- Separates a petrol tank's bay from the ignition electronics in a small aircraft, and stops the ignition module and battery from sliding aft.
- Datum: centre line and wing seam plane; x left, z up. The front face is 167.5 behind the nose.
- Side ribs: inner faces at x = ±31.5, 3 thick, with slots for z = −13 to −3.
- Floor at z = −30.7. A 3 mm foam seal under the lid has its free lower face at z = 25.5, and reaches from x = −31 to 31. It hangs under two stiffeners, 6 deep, which run fore and aft along the lid with their outer faces at x = ±31.
- Passing through: a 6 mm throttle tube at x = −27.1, z = 10.2; a 6 mm hose conduit at x = −6.8, z = −18.7; a flat lead, 1.2 × 3.6, along the right rib just under the seal.
- A 6 mm shelf is tenoned in at x = −25 to −15, top at z = −9.
- Load: 137 g pushed aft at 23 m/s² in the hand launch, 3 N.
- Petrol and vapour. 150 a year.

Sealing matters more than strength here: 3 N is nothing for a wall glued on three sides. I cut it from 3 mm plywood by laser, since the holes then come with the outline, and varnish it against petrol.

It runs from the floor to z = 26.4, which squeezes the 3 mm seal by 0.9. A lower wall would let vapour over the top. The ends are still open: the seal and the stiffeners above it measure 62 across in a bay 63 wide, which leaves a slit 0.5 wide beside each rib, from the wall up to the lid, and vapour can reach the ignition through it. I have asked the lid's designer to cut the seal 64 long, so that its ends press on both ribs, and to stick a pad of the same foam, 1 thick and 6 square, to the outside of each stiffener right above the seal, to fill the slit up to the lid. Both must be done before the tank is first filled; the wall reaches both ribs, so it suits the longer seal. A tab on each side enters the rib slots, so the wall stands square while the glue sets.

The two tubes get close round holes, 6.2 and 6.5, that glue can fill. The flat lead is laid in from above, into a notch at the top right corner. The notch is 2.2 wide, so a dab of sealant has to fill the gaps beside the lead, and the seal closes it from above. The shelf's tenon has its own mortise with 0.1 play a side. There are no drain cut-outs at the floor, because they would join the two bays.

CAD program (build123d, mm):

```python
"""Fuel wall. Parts the petrol from the ignition, from the floor to the hatch's seal, and is the rear stop of module and battery.

Drawn lying flat: x is left, y is up from the seam plane (the brief's z), and z runs forward from the wall's rear face.
"""

import math
from functools import cache
from typing import NamedTuple
from build123d import *

SKIN = 0.5
SEAM = 0.075  # half the bond line between two skins
GLUE = 0.1
PLY, THICK_PLY = 3, 6
SLOT_PLAY = 0.1
SIDES = (1, -1)
HALF_SPAN, CHORD, TIP_CHORD = 700, 682, 121
BAY = 31.5  # half width of the nose notch and of the bay
CENTRE = BAY + PLY
NOTCH = 64
WEDGE = 42  # the section ends in a straight wedge
TAIL_HALF, TAIL_SLOPE = 0.7, 0.09
STATIONS = [k / 10 * (0.02 + 0.98 * k / 10) for k in range(11)]  # shares of the chord ahead of the wedge
ROOT_UPPER = (12, 22, 29.5, 33.5, 35.5, 34.5, 30, 23, 13.8)
TIP_UPPER = (1.9, 3.5, 4.8, 5.7, 6.3, 6.6, 6.5, 6.1, 5.4)
ROOT_LOWER = (6.8, 13.8, 21, 27, 31, 32.5, 31, 25.5, 15.5)
TIP_LOWER = (1.8, 3.3, 4.4, 5.2, 5.7, 6, 6, 5.8, 5.3)
FUEL_WALL = 167.5
REAR_BULKHEAD = 309
LEAD_NOTCH = (2.2, 4.2)
BULKHEAD_TAB = (-13, -3)
LIMBER = 5
SHELF_TOP = -9
SHELF_TAB = (-25, -15)
HATCH = 1
STIFFENER = 6
SEALED_WALLS = (FUEL_WALL, REAR_BULKHEAD)
HATCH_SEAL = 3
HATCH_SEAL_SQUEEZE = 0.9
BOW_UNDERSIDE = HATCH + GLUE / 2 + STIFFENER
GUIDE_D = 6
GUIDE_ENDS = ((-28.1, NOTCH, 12.1), (-25.8, REAR_BULKHEAD + PLY, 7.5))
HOSE_LANE = -6.8
CONDUIT_ENDS, CONDUIT_HOLE = ((HOSE_LANE, NOTCH - 0.5, -4.5), (HOSE_LANE, FUEL_WALL + PLY, -18.9)), 6.5
CUT = Mode.SUBTRACT


class Panel(NamedTuple):
    """A straight-tapered surface. Each pair is (root, tip)."""

    span: tuple
    nose: tuple
    wedge: tuple
    tail: tuple
    upper: tuple
    lower: tuple
    tip_round: float
    both_ways: bool

    def at(self, pair, x):
        share = ((max(abs(x), self.span[0]) if self.both_ways else x) - self.span[0]) / (self.span[1] - self.span[0])
        return pair[0] + (pair[1] - pair[0]) * share


WING = Panel((CENTRE, HALF_SPAN), (0, CHORD - TIP_CHORD), (CHORD - WEDGE,) * 2, (CHORD,) * 2, (ROOT_UPPER, TIP_UPPER), (ROOT_LOWER, TIP_LOWER), 8, True)


def wedge_half(ahead):
    """Half thickness so far ahead of a trailing edge."""
    return TAIL_HALF + TAIL_SLOPE * ahead


def ordinates(panel, x, side, set_back=0):
    nose, wedge = panel.at(panel.nose, x) + set_back, panel.at(panel.wedge, x)
    heights = [SEAM, *(panel.at(pair, x) for pair in zip(*(panel.upper if side > 0 else panel.lower))), wedge_half(panel.at(panel.tail, x) - wedge)]
    return [(nose + share * (wedge - nose), z) for share, z in zip(STATIONS, heights)]


def section(panel, x, side, wall=0, full=1, set_back=0):
    """(y, height) of one surface from the nose to the wedge; with wall, of the skin's inside."""
    here, beside = ordinates(panel, x, side, set_back), ordinates(panel, x - 1, side, set_back)
    back = wall * math.hypot(1, beside[0][0] - here[0][0])
    points = [(here[0][0] + back, SEAM)]
    for k, (y, z) in enumerate(here[1:-1], 1):
        slope = (here[k + 1][1] - here[k - 1][1]) / (here[k + 1][0] - here[k - 1][0])
        lean = beside[k][1] - z - slope * (beside[k][0] - y)
        shift = back * (1 - STATIONS[k])
        points.append((y + shift, SEAM + (z - SEAM + slope * shift - wall * math.hypot(1, slope * full, lean * full)) * full))
    return points + [(here[-1][0], SEAM + (here[-1][1] - SEAM - wall) * full)]


def curve(x, points, side):
    return Edge.make_spline([Vector(x, y, side * z) for y, z in points], parameters=list(range(len(points))))


@cache
def surface_line(panel, x, side, wall):
    return curve(x, section(panel, x, side, wall), 1).geom_adaptor()


def height(panel, x, y, side=1, wall=0):
    """How far the surface (with wall: the skin's inside) lies from the seam plane."""
    x = max(abs(x), CENTRE) if panel.both_ways else x
    if y >= panel.at(panel.wedge, x):
        return wedge_half(panel.at(panel.tail, x) - y) - wall
    line, low, high = surface_line(panel, x, side, wall), 0, len(STATIONS) - 1
    for _ in range(24):
        middle = (low + high) / 2
        low, high = (middle, high) if line.Value(middle).Y() < y else (low, middle)
    return line.Value(low).Z()


def room(xs, ys, side, panel=WING):
    """The height that a square-edged piece may have between these stations, less its bond line."""
    return min(height(panel, x, y, side, SKIN) for x in xs for y in ys) - GLUE


def box(x0, x1, y0, y1, radius=0):
    """A rectangle between these sizes."""
    with BuildSketch() as outline:
        with Locations(((x0 + x1) / 2, (y0 + y1) / 2)):
            if radius:
                RectangleRounded(abs(x1 - x0), abs(y1 - y0), radius)
            else:
                Rectangle(abs(x1 - x0), abs(y1 - y0))
    return outline.sketch


def slot_for(a, thickness, z0, z1):
    return box(a - SLOT_PLAY, a + thickness + SLOT_PLAY, z0, z1)


def axis_at(ends, y):
    """(x, z) of the axis of a tube that runs along the bay."""
    front, rear = map(Vector, ends)
    at = front + (rear - front) * (y - front.Y) / (rear.Y - front.Y)
    return at.X, at.Z


def former(y, thickness, tab, top=None):
    """The outline of a wall across the bay, with a tab into each bay rib. It stands on the lower skin."""
    ys = (y, y + thickness)
    with BuildSketch() as outline:
        add(box(-BAY, BAY, -room((0,), ys, -1), top or room((0,), ys, 1)))
        add(box(-CENTRE, CENTRE, *tab))
    return outline.sketch


def edge_notch(x, z, width):
    """A round-ended notch from the side of a former, which the bay rib closes."""
    with BuildSketch() as outline:
        with Locations((x, z)):
            Circle(width / 2)
        add(box(x, math.copysign(CENTRE, x), z - width / 2, z + width / 2))
    return outline.sketch


def guide_way(y, thickness):
    """A close hole in the walls of the tank's bay; ahead of them the throttle guide lies too near the rib for one."""
    at, d = axis_at(GUIDE_ENDS, y + thickness / 2), GUIDE_D + 2 * GLUE
    return edge_notch(*at, d) if y < FUEL_WALL else Pos(at) * Circle(d / 2, mode=Mode.PRIVATE)


def wall_top(y):
    """A wall this high squeezes the hatch's seal."""
    return height(WING, 0, y + PLY / 2) - BOW_UNDERSIDE - HATCH_SEAL + HATCH_SEAL_SQUEEZE


def signal_height(y):
    return axis_at([(0, wall, wall_top(wall) - HATCH_SEAL_SQUEEZE - LEAD_NOTCH[1] / 2) for wall in SEALED_WALLS], y)[1]


def bay_wall(y, top=None, limbers=False):
    floor = -room((0,), (y, y + PLY), -1)
    with BuildSketch() as outline:
        add(former(y, PLY, BULKHEAD_TAB, top or wall_top(y)))
        add([guide_way(y, PLY), box(-CENTRE, LEAD_NOTCH[0] - BAY, signal_height(y) - LEAD_NOTCH[1] / 2, 50)], mode=CUT)
        if y <= FUEL_WALL:
            add(shelf_mortise(SHELF_TAB, SHELF_TOP), mode=CUT)
            with Locations(axis_at(CONDUIT_ENDS, y + PLY / 2)):
                Circle(CONDUIT_HOLE / 2, mode=CUT)
        if limbers:
            with Locations(*((side * BAY, floor) for side in SIDES)):
                Circle(LIMBER, mode=CUT)  # lets spills run on to a drain
    return outline.sketch


def shelf_mortise(tab, top):
    return slot_for(tab[0], tab[1] - tab[0], top - THICK_PLY - SLOT_PLAY, top + SLOT_PLAY)


with BuildPart() as wall:
    with BuildSketch():
        add(bay_wall(FUEL_WALL))
    extrude(amount=PLY)

result = wall.part
```
